- Keeps dust and crumbs out from under a plastic motor housing that stands on a flat aluminium flange.
- Flange and housing foot: both 132 mm across.
- Housing's opening at the foot: a 94 mm circle, joined by a cable bay 48 mm wide that reaches 58 mm from the centre, with 7 mm corners.
- Four screws on a 116 mm circle, at 45° to the bay. Round each, a plastic boss 6.8 mm across stands 1 mm out of the foot and rests on the flange.
- The screws are tightened lightly, as they clamp plastic. The housing comes off for service.
- Dry hall, no hosing. 200 a year.

Lightly tightened screws through plastic can't squeeze a hard gasket, so this one is soft foam. The bosses fix the gap at 1 mm, and I choose foam of 1.5 mm: it is pressed by a third whatever the fitter does with the screwdriver.

The outline follows the foot, 132 mm outside, and the opening follows the inside of the housing with its cable bay. So the foam fills the whole seat and doesn't stand into the leads' way.

The screw holes are 7 mm, to pass over the 6.8 mm bosses; the bosses then also hold the gasket in place while the housing is set down. Outside each hole 4.5 mm of foam remain, the narrowest part of the seal.

It is cut from sheet. At 200 a year that needs no tool of its own.

The model, in build123d:

```python
"""Housing gasket."""

from math import cos, radians, sin
from build123d import *

ADAPTOR_FLANGE_D = 132
WALL = 3
GASKET_T = 1.5
GASKET_HOLE = 7
HOUSING_FOOT_D = 100
HOUSING_PCD = 116
RIB_FOOT = (61, 54)
RIB_CORNER = 10
ON_TOP = (Align.CENTER, Align.CENTER, Align.MIN)
BELOW = (Align.CENTER, Align.CENTER, Align.MAX)
FLIP = Rot(0, 180, 0)


def polar(r, angle):
    return r * cos(radians(angle)), r * sin(radians(angle))


def circle_of(pcd, count, start=0):
    return [polar(pcd / 2, start + 360 * k / count) for k in range(count)]


def disc(d, z0, z1, mode=Mode.ADD):
    with Locations((0, 0, min(z0, z1))):
        Cylinder(d / 2, abs(z1 - z0), align=ON_TOP, mode=mode)


def hole(d, depth, lead=0):
    """A hole down from each current location, with a lead-in."""
    Cylinder(d / 2, depth, align=BELOW, mode=Mode.SUBTRACT)
    if lead:
        Cone(d / 2, d / 2 + lead, lead, align=BELOW, mode=Mode.SUBTRACT)


def on(z, points, below=False):
    return Locations(*[Pos(x, y, z) * (FLIP if below else Pos()) for x, y in points])


def rounded_box(length, width, radius):
    with BuildSketch() as sketch:
        RectangleRounded(length, width, radius)
    return sketch.sketch


def rib_section(reach, width, by):
    return Pos(reach / 2, 0) * rounded_box(reach - 2 * by, width - 2 * by, RIB_CORNER - by)


HOUSING_HOLES = circle_of(HOUSING_PCD, 4, 45)

with BuildPart() as gasket:
    disc(ADAPTOR_FLANGE_D, 0, GASKET_T)
    disc(HOUSING_FOOT_D - 2 * WALL, 0, GASKET_T, Mode.SUBTRACT)
    extrude(rib_section(*RIB_FOOT, WALL), GASKET_T, mode=Mode.SUBTRACT)
    with on(GASKET_T, HOUSING_HOLES):
        hole(GASKET_HOLE, GASKET_T)

result = gasket.part
```
